In a door closer, this piston compresses two nested springs as the door opens and drives oil back through metering ports as it closes. It slides in a 29 mm H7 bore.

Positions are along the bore from the pinion's axis, at rest:
- Pinion: 12 teeth, module 1.25, 20 degrees, shift +0.3, axis 20 mm from the bore's. It drives the piston 30.8 mm toward the spring end. At rest one tooth points 6.7 degrees past square to the bore, toward the spring end.
- Plug faces: +49 (head) and -49.
- Outer spring: 19.8 mm outside, seated at -54, up to 3 mm off the bore's axis. It is solid at 61.5 mm.
- Relief valve, on the springs' axis: 7.4 mm stem through the head, 90 degree cone on an 8 mm seat.
- Ports, 3 mm, on the pinion's side: the one at 28 opens to the rack side for the last 10.5 mm of return, and the one at 33 is cut off from the head side for the last 9.5. A third, at 43, feeds the one at 28 from the head side and must never be quite covered.

Tooth load is 3.2 kN and oil 60 bar, for 500,000 cycles.

The spring has to sit inside the piston, because behind it there is no length left. So the piston is a cup, turned from C45, with its floor at 46.5 mm. At full travel the outer spring still has 69.7 mm, 8 mm clear of solid.

The cup's 20.5 mm hollow competes with the rack for metal. On the axis it would leave 0.3 mm under the teeth. Moved the full 3 mm away it leaves 3.3 mm, and the far wall is still 1.0 mm behind the chamfered mouth.

The rack is cut from a flat that runs out at the skirt, which also gives oil a way to the spring side. Its teeth are induction-hardened for the 3.2 kN.

Two lands are ground to 28.98 mm, since leakage past the head land would upset the metering; between them the waist is 28.5 mm. The head land runs from 37 to 44 mm, and those two edges time the ports. Short ramps lead each land into the bore.

The part in OpenSCAD (millimetres):

```openscad
// Piston. Axis z, head at +z, rack on the -y side.

$fn = 96;
eps = 0.01;

ARM_ANGLE = 96.7;  // a pinion tooth at rest: degrees from the head end of the bore, so 6.7 past square to it
PINION_Z = 19.5;
BORE_Z = 39.5;
PLUG_X = 56;
PLUG_L = 7;
MODULE = 1.25;
TEETH = 12;
SHIFT = 0.3;
PRESSURE = 20;
BACKLASH = 0.1;
ROOT_FILLET = 0.4;
SWING = 235;  // pinion travel: 15 degrees of preload and 180 of door take 226
PITCH_R = MODULE * TEETH / 2;
RACK_PITCH = PI * MODULE;
RACK_GAPS = 11;
RACK_X = -1.5 * RACK_PITCH - PITCH_R * (ARM_ANGLE - 90) * PI / 180;  // where the teeth begin, so that a gap meets that pinion tooth at rest
RACK_LINE = BORE_Z - PINION_Z - PITCH_R - MODULE * SHIFT;  // pitch line, below the piston's axis
STROKE = PITCH_R * SWING * PI / 180;
PISTON_D = 28.98;
WAIST_D = 28.5;
HEAD_X = PLUG_X - PLUG_L;
SKIRT_X = STROKE - HEAD_X;
LAND_X = [37, 44];
TAIL_X = -8;
RAMP = 0.6;
HOLLOW_D = 20.5;
HOLLOW_OFF = 3;  // off centre, to leave 3.3 under the teeth
HOLLOW_CHAMFER = 0.5;
FLOOR_X = 46.5;
RELIEF_SEAT_D = 8;

// Diameters and places from the head to the skirt: two lands, each with lead-in ramps.
function piston_steps(land) = [
    [WAIST_D, HEAD_X], [WAIST_D, LAND_X[1] + RAMP], [land, LAND_X[1]], [land, LAND_X[0]], [WAIST_D, LAND_X[0] - RAMP],
    [WAIST_D, TAIL_X + RAMP], [land, TAIL_X], [land, SKIRT_X + RAMP], [WAIST_D, SKIRT_X]
];

module piston() {
    rotate_extrude()
        polygon([
            [0, HEAD_X],
            for (step = piston_steps(PISTON_D)) [step[0] / 2, step[1]],
            [0, SKIRT_X]
        ]);
}

module hollow() {
    translate([0, HOLLOW_OFF, SKIRT_X - eps]) {
        cylinder(d = HOLLOW_D, h = FLOOR_X - SKIRT_X + eps);
        cylinder(r1 = HOLLOW_D / 2 + HOLLOW_CHAMFER + eps, r2 = HOLLOW_D / 2, h = HOLLOW_CHAMFER + eps);
    }
}

module relief_seat() {
    translate([0, HOLLOW_OFF, FLOOR_X - eps])
        cylinder(d = RELIEF_SEAT_D, h = HEAD_X - FLOOR_X + 2 * eps);
}

// the flat runs out at the skirt: the oil's way to the spring
flat_length = LAND_X[0] - SKIRT_X;

module flat() {
    translate([-PISTON_D, -RACK_LINE - MODULE - 5, LAND_X[0] - RAMP - flat_length])
        cube([2 * PISTON_D, 5, flat_length]);
}

half = RACK_PITCH / 4 + BACKLASH / 2;
deep = 1.25 * MODULE;
high = 1.5;
mouth = half + high * tan(PRESSURE);

// One tooth gap, its root towards +x, with a fillet in each root corner.
module gap() {
    fillet_x = deep - ROOT_FILLET;
    fillet_y = half - fillet_x * tan(PRESSURE) - ROOT_FILLET / cos(PRESSURE);
    hull() {
        for (side = [-1, 1])
            translate([fillet_x, side * fillet_y])
                circle(r = ROOT_FILLET);
        translate([-high, -mouth])
            square([eps, 2 * mouth - 2 * eps * tan(PRESSURE)]);
        polygon([[-high, -mouth], [-high, mouth], [0, half], [0, -half]]);
    }
}

module gaps() {
    rotate([90, 0, 90])
        linear_extrude(height = 2 * PISTON_D, center = true)
            for (k = [0 : RACK_GAPS - 1])
                translate([-RACK_LINE, RACK_X + (k + 0.5) * RACK_PITCH])
                    gap();
}

difference() {
    piston();
    hollow();
    relief_seat();
    flat();
    gaps();
}
```
